What the audience looks at is a face with four 3 mm lamps and an infrared sensor (5.8 x 10.2 x 7 mm) that looks forward, on a robot 38 cm tall. The face's frame of reference is the point where the neck's pitch and roll axes cross, x to the robot's left, y back, z up. A small cross there, 13 mm wide and 5.6 high, reaches from y = -9 to 8.2. The head rolls 12° each way on two screws along y, 2.2 mm in the cross's front end and 1.7 mm in its rear. A post comes up through the cross from below. Two links nod and tilt the head through balls at x = ±20.5, y = 13.2, z = 2.6, each on a 6 mm stem with a 1.7 mm screw, and push with up to 6.4 N. Leads arrive from below and behind. Five heads a year, indoors.

The head is a shell round a joint, and it has to stay light for very small servos. I make it one PETG print that lies on a side plate.

A pointed front holds the lamps in two pairs, with the sensor between them. Each lamp sits in a stepped bore that opens to the front in a cone. The sensor is let in 7 mm deep from the front, with a narrower slot behind it for its leads.

Two side plates, 3 mm thick, run back to the links. Their outer faces stand at x = ±14.5, where the 6 mm stems put the balls in place, and a small boss inside each gives the screw more thread. The plates are cut away below, toward the rear, and the space between them stays open for post and leads.

A bridge 2.15 mm thick closes the frame behind the cross. Head and cross have 0.15 mm of play at each end, and the screw holes are drilled close, since the head turns in them.

The part in CadQuery (millimetres):

```python
"""Head. A prow with four lamps and a sensor, and two side plates that rise into ears."""

import math
import cadquery as cq

SIDES = {1: "left", -1: "right"}

SNUG = 0.15  # play between the head and the cross, at each end
CLOSE = 0.1  # on the diameter of a screw that is also a dowel or a pivot; its hole is drilled after printing
SCREWS = {
    "Cover screw": {"bought": "TAPPING 2.2x9.5", "d": 2.2, "length": 9.5, "head": 4.2, "pilot": 1.75},
    "Catch screw": {"bought": "TAPPING 1.7x6", "d": 1.7, "length": 6, "head": 3.2, "pilot": 1.35},
    "Long neck screw": {"bought": "TAPPING 1.7x12", "d": 1.7, "length": 12, "head": 3.2, "pilot": 1.35},
}
TINY_ARM = 11
NOD_ARM = (0, -math.cos(math.radians(10)), -math.sin(math.radians(10)))
HEAD_AT = (0, -19, 33.5)
SMALL_BALL_STEM = 6
SMALL_BALL_TIP = 1.5
HEAD_HALF, HEAD_Z, NOSE_HALF, NOSE_Y, FACE_BACK, CHEEK_Y = 14.5, (-18, 4.5), 4.7, -19, -11.5, -11
HEAD_SIDE, HEAD_SIDE_T = [(CHEEK_Y, 4.5), (-2, 4.5), (7, 8), (16.5, 8), (16.5, -2), (3, -5), (-4, -18), (CHEEK_Y, -18)], 3
LAMPS = [(s * 7.9, z) for s in SIDES for z in (-8.7, -14.9)]
LAMP_D, LAMP_Y = 3, -12.5
SENSOR, SENSOR_Z = (5.8, 10.2, 7), -11.5  # TCRT5000
CLEVIS = ((-6.5, 6.5), (-9, 8.2), (-2.8, 2.8))
HEAD_END = SNUG
HEAD_BRIDGE = ((CLEVIS[1][1] + HEAD_END, 10.5), (-3, 3))
HEAD_BALL = (HEAD_HALF + SMALL_BALL_STEM, 5 + NOD_ARM[1] * TINY_ARM - HEAD_AT[1], 2.6)


def block(x, y, z):
    """A box between the given pairs of x, y and z."""
    return cq.Workplane("XY", origin=(x[0], y[0], z[0])).box(x[1] - x[0], y[1] - y[0], z[1] - z[0], centered=False)


def both(half):
    """A whole outline from its half at +x."""
    return [*half, *((-u, v) for u, v in reversed(half))]


def bore(y, d, depth):
    """A round tool on the tilt axis, from y towards the back."""
    return cq.Workplane("XZ", origin=(0, y, 0)).circle(d / 2).extrude(-depth)


inner = HEAD_HALF - HEAD_SIDE_T
head = (
    cq.Workplane("XY", origin=(0, 0, HEAD_Z[0]))
    .polyline(both([(NOSE_HALF, NOSE_Y), (NOSE_HALF + 0.3, NOSE_Y + 1), (HEAD_HALF, CHEEK_Y - 1.5), (HEAD_HALF, CHEEK_Y), (inner, FACE_BACK + 0.5)]))
    .close()
    .extrude(HEAD_Z[1] - HEAD_Z[0])
    .union(block((-inner, inner), (FACE_BACK, CLEVIS[1][0] - HEAD_END), (-3.5, HEAD_Z[1])))
)
for side in SIDES:
    plate = cq.Workplane("YZ", origin=(side * inner, 0, 0)).polyline(HEAD_SIDE).close().extrude(side * HEAD_SIDE_T)
    # thread for the ball's screw
    boss = cq.Workplane("YZ", origin=(side * inner, HEAD_BALL[1], HEAD_BALL[2])).circle(4.5 / 2).extrude(-side * 1.5)
    gusset = (
        cq.Workplane("XY", origin=(0, 0, HEAD_Z[1] - 2))
        .polyline([(side * 7.5, CLEVIS[1][0] - 1), (side * inner, CLEVIS[1][0] - 1), (side * inner, 2), (side * 9.5, 2)])
        .close()
        .extrude(2)
    )
    head = head.union(plate).union(boss).union(gusset)
head = head.union(block((-inner, inner), *HEAD_BRIDGE))

for x, z in LAMPS:
    lamp = (
        cq.Workplane("XY", origin=(x, 0, z))
        .polyline([
            (0, NOSE_Y),
            (3, NOSE_Y),
            (LAMP_D / 2 + 0.1, LAMP_Y - 2.3),
            (LAMP_D / 2 + 0.1, LAMP_Y - 1),
            (LAMP_D / 2 + 0.55, LAMP_Y - 1),
            (LAMP_D / 2 + 0.55, LAMP_Y + 3),
            (0, LAMP_Y + 3),
        ])
        .close()
        .revolve(360, (0, 0, 0), (0, 1, 0))
    )
    head = head.cut(lamp)

head = head.cut(block(
    (-SENSOR[0] / 2 - 0.2, SENSOR[0] / 2 + 0.2),
    (NOSE_Y, NOSE_Y + SENSOR[2]),
    (SENSOR_Z - SENSOR[1] / 2 - 0.2, SENSOR_Z + SENSOR[1] / 2 + 0.2),
))
head = head.cut(block((-2, 2), (NOSE_Y, CHEEK_Y + 1), (SENSOR_Z - 3.5, SENSOR_Z + 3.5)))

# the screws on which the head tilts
front, back = SCREWS["Cover screw"], SCREWS["Catch screw"]
head = (
    head.cut(bore(-14, front["d"] + CLOSE, 5))
    .cut(bore(-19, front["head"] + 0.6, 5))
    .cut(bore(CLEVIS[1][1], back["d"] + CLOSE, HEAD_BRIDGE[0][1] - CLEVIS[1][1]))
    .cut(bore(NOSE_Y, 6.5, 3))
)

# the holes in which the ear balls' screws cut their threads
screw = SCREWS["Long neck screw"]
depth = screw["length"] - (SMALL_BALL_STEM + SMALL_BALL_TIP) + 0.8
for side in SIDES:
    head = head.cut(
        cq.Workplane("YZ", origin=(side * HEAD_HALF, HEAD_BALL[1], HEAD_BALL[2]))
        .circle(screw["pilot"] / 2)
        .extrude(-side * depth)
    )

result = head
```
